The driver board of a laboratory instrument has to come out through the floor for service. Please design the carrier that closes the opening and holds the board.

Datum is the centre of the opening, x across, y to the rear. The floor is 3 mm steel with an opening 178 (x) by 128 (y). Four M4 nuts sit in the floor at x ±74, y ±73, and the carrier goes on from below. The board is 170 by 120, with 3.2 mm holes at x 0 and ±80, y ±55. Its underside must sit 7 mm above the floor's lower face. It weighs under 0.3 kg and needs cooling air from below.

A screw head under the floor limits the carrier to 96 mm on the -x side. Indoor use, occasional damp. 150 a year.

This is a lid that carries a board, so a flat plate does it: 3 mm mild steel, laser cut and zinc plated, with no bends. It measures 186 by 164 mm. That laps the opening by 4 mm at the sides and leaves 3 mm to the neighbouring screw head. At the ends it laps by 18 mm, which puts the four 4.5 mm screw holes midway between the opening's edge and the tray's edge.

Six 4.2 mm holes take pressed-in standoffs on the board's pattern. Steel of this thickness holds them well, and the board then lifts out from one side without loose nuts. Nine slots of 50 by 4 mm, 12 mm apart, let air in under the middle of the board. The nearest slot stays almost 3 mm clear of the standoff holes. The corners have a 6 mm radius.

CAD program (OpenSCAD, mm):

```openscad
// Board tray. The centre of the floor's opening lies at x -180, y -165 here;
// z = 0 is the tray's lower face, and its upper face, at z = 3, bears on the
// floor from below.

$fn = 96;

BOTH = [-1, 1];
CLEAR = 4.5;
STANDOFF_D = 4.2;
FLOOR_T = 3;
VENT_L = 50;
VENT_W = 4;
VENT_PITCH = 12;
VENT_COUNT = 9;
BOARD_AT = [-180, -165];
BOARD_BAY = [178, 128];
TRAY_SIDE = 4;
TRAY_END = 18;
TRAY_SCREW_IN = 15;
PLATE_R = 6;
BOARD_SCREWS = [for (x = [-80, 0, 80], k = BOTH) [x, k * 55]];

tray_screws = [
    for (i = BOTH, j = BOTH)
        [i * (BOARD_BAY.x / 2 - TRAY_SCREW_IN), j * (BOARD_BAY.y + TRAY_END) / 2]
];

module circles(points, d) {
    for (p = points)
        translate(p) circle(d = d);
}

// A row of slots.
module vents() {
    for (n = [0 : VENT_COUNT - 1])
        translate([0, (n - (VENT_COUNT - 1) / 2) * VENT_PITCH])
            hull()
                for (i = BOTH)
                    translate([i * (VENT_L - VENT_W) / 2, 0])
                        circle(d = VENT_W);
}

module tray_plan() {
    difference() {
        offset(r = PLATE_R)
            square([BOARD_BAY.x + 2 * TRAY_SIDE - 2 * PLATE_R,
                    BOARD_BAY.y + 2 * TRAY_END - 2 * PLATE_R], center = true);
        circles(tray_screws, CLEAR);
    }
}

module board_tray() {
    translate(BOARD_AT)
        linear_extrude(height = FLOOR_T)
            difference() {
                tray_plan();
                circles(BOARD_SCREWS, STANDOFF_D);
                vents();
            }
}

board_tray();
```
